This piece closes the top of a simulator's front pedestal and carries the cockpit's front bearing. Its datum is the pedestal's middle; y points to the cockpit, x to the right when facing it.

- Below: a welded tube frame, 297 × 332 mm outside, open over 197 × 232 mm. M8 bolts at x ±60, y ±141.
- Bearing housing: two M16 bolts at x ±79.5, y 95, put in from above. Nobody can hold a nut underneath.
- Hood on top, 304 × 340 mm: M5 screws at x ±124, y ±134.
- Encoder reader: M4 screws at x ±26, y 50. Its 5 mm cable goes down at x −70, y 20.
- Load at the bearing: 1.5 kN with shocks, down or sideways.
- Indoors, two a year.

One flat plate can do all of this if it is thick enough to hold threads. I take 12.7 mm 6061-T6, laser-cut to 305 × 340 mm so that the hood stands fully on it, then drilled and tapped.

The M16 bolts have no access from below, so their holes are 18.5 mm, for nuts pressed in from the underside. They sit about 20 mm from the frame's inner edges, so the bearing load has a short way to the tubes and hardly bends the plate.

The hood's M5 and the reader's M4 screws go straight into tapped holes. The frame's M8 bolts pass through 9 mm clearance holes, which take up the error of a welded frame. The cable's hole is 14 mm, to leave room for a grommet.

CAD program (build123d, mm):

```python
"""Front top plate."""

from build123d import *

SIDES = (1, -1)
PLATE_13 = 12.7
CLEAR = {3: 3.4, 4: 4.5, 5: 5.5, 6: 6.6, 8: 9, 10: 11, 16: 17.5}  # ISO 273, medium
RIVET_HEAD = 1
LENGTH = 2500
TUBE = 50
GROMMET_HOLE = 14
PED_L = 340
COVER_T = 3
PED_Y = (LENGTH - PED_L) / 2
DECK_W = 305
POST_Y = PED_L / 2 - COVER_T - RIVET_HEAD - TUBE / 2
DECK_BOLT_X = 60
HOOD_SCREW_X = 124
HOOD_SCREW_Y = 134
BLOCK_BOLTS = 159
BLOCK_Y = 985
BLOCK_NUT_HOLE = 18.5  # for a press-in nut M16
RING_Y = 1025
RING_W = 10
READER_SCREWS = 52
READER_Y, READER_CABLE = RING_Y + RING_W / 2, (70, 1060)


def deck_outline():
    with BuildSketch() as deck:
        RectangleRounded(DECK_W, PED_L, 2)
        with GridLocations(2 * DECK_BOLT_X, 2 * POST_Y, 2, 2):
            Circle(CLEAR[8] / 2, mode=Mode.SUBTRACT)
        with GridLocations(2 * HOOD_SCREW_X, 2 * HOOD_SCREW_Y, 2, 2):
            Circle(5 / 2, mode=Mode.SUBTRACT)
        with Locations(*[(side * BLOCK_BOLTS / 2, PED_Y - BLOCK_Y) for side in SIDES]):
            Circle(BLOCK_NUT_HOLE / 2, mode=Mode.SUBTRACT)
    return deck.sketch


with BuildPart() as plate:
    with BuildSketch():
        add(deck_outline())
        with Locations(*[(side * READER_SCREWS / 2, PED_Y - READER_Y) for side in SIDES]):
            Circle(4 / 2, mode=Mode.SUBTRACT)
        with Locations((-READER_CABLE[0], PED_Y - READER_CABLE[1])):
            Circle(GROMMET_HOLE / 2, mode=Mode.SUBTRACT)
    extrude(amount=PLATE_13)

result = plate.part
```
